Inside a hollow floor panel, at each corner, a spacer must keep a 1/4-20 UNC screw from crushing the two steel sheets together, the lower one of soft DC01. Heights run from the pedestal head under the panel, on the screw's axis: the lower sheet's inside face lies at 2.0 mm and rises round an 8 mm hole as an 82° cone, from 14.8 mm across to 12.2 mm at 3.5 mm height, while the upper sheet's flat underside lies at 31.5 mm, with a 10.3 mm hole through which the screw's 82° head reaches, still 8.5 mm across at that level. The screw pulls with 3 kN, a foot on the floor above may add 6 kN, or 18 kN once in an overload, the lower sheet's side wall starts to curve up 10.9 mm from the axis, and 400,000 spacers a year go into dry rooms.

A thick tube does this job: 16 mm outside, 8 mm bore and 29.0 mm long. It clears the side wall's bend by 2.9 mm and the 6.35 mm screw by 0.8 mm all round.

The lower end has an 82° seat, opening to 14 mm, which centres on the sheet's cone and is welded there. The upper end needs a recess too, as the screw's head is wider than the bore at that level. I give it the same seat, which also leads the screw's tip in, so the sleeve fits either way up.

The seats leave a rim 1 mm wide. The upper rim bears on its sheet: at 9 kN its 47 mm² carries 191 MPa, and the tube's 151 mm² carries 60 MPa. The lower rim stands 0.5 mm clear of its sheet, so there the load passes through the welded cone, whose 37 mm², seen along the axis, carry about 245 MPa. DC01 may yield from 140 MPa, so the cone may give at this everyday load already, until the lower rim lands too and both share the 9 kN over 84 mm², at 107 MPa. In the 21 kN overload the upper rim sees 446 MPa and may flatten, and the cone sees about 570 MPa and may give until the lower rim lands, while the tube stays at 139 MPa. Either slackens the screw, which must then be tightened again.

At 400,000 a year it is cold headed from C10C wire, extruded from both ends and pierced. Both seats open outward, so the punches withdraw freely.

The part in FreeCAD (millimetres):

```python
"""Corner sleeve, upright on the screw's axis; z = 0 is its lower rim, SLEEVE_Z (2.5 mm) above the pedestal head."""

from math import radians, sin, tan
import FreeCAD as App
import Part
from FreeCAD import Vector

HEIGHT = 34
TOP_T = 2.5
PAN_T = 2
PAN_H = HEIGHT - TOP_T
HOLE_D = 8
CONE_D = 13  # the pan is coned inward under each sleeve
CONE_ANGLE = 82
CONE_SLOPE = tan(radians(CONE_ANGLE / 2))
SLEEVE_D = 16
SEAT_D = 14
SEAT_H = (SEAT_D - HOLE_D) / 2 / CONE_SLOPE


def cone_z(d, skin):
    """Height at which a corner cone is d across, on the skin that lies so far into the sheet."""
    return (CONE_D - d) / 2 / CONE_SLOPE + skin / sin(radians(CONE_ANGLE / 2))


SLEEVE_Z = cone_z(SEAT_D, PAN_T)
SLEEVE_L = PAN_H - SLEEVE_Z

# It keeps the screw from crushing the corner; its upper cone clears the head and leads the tip in
profile = Part.makePolygon([
    Vector(SEAT_D / 2, 0, 0),
    Vector(SLEEVE_D / 2, 0, 0),
    Vector(SLEEVE_D / 2, 0, SLEEVE_L),
    Vector(SEAT_D / 2, 0, SLEEVE_L),
    Vector(HOLE_D / 2, 0, SLEEVE_L - SEAT_H),
    Vector(HOLE_D / 2, 0, SEAT_H),
    Vector(SEAT_D / 2, 0, 0),
])
result = Part.Face(profile).revolve(Vector(0, 0, 0), Vector(0, 0, 1), 360)
Part.show(result)
```
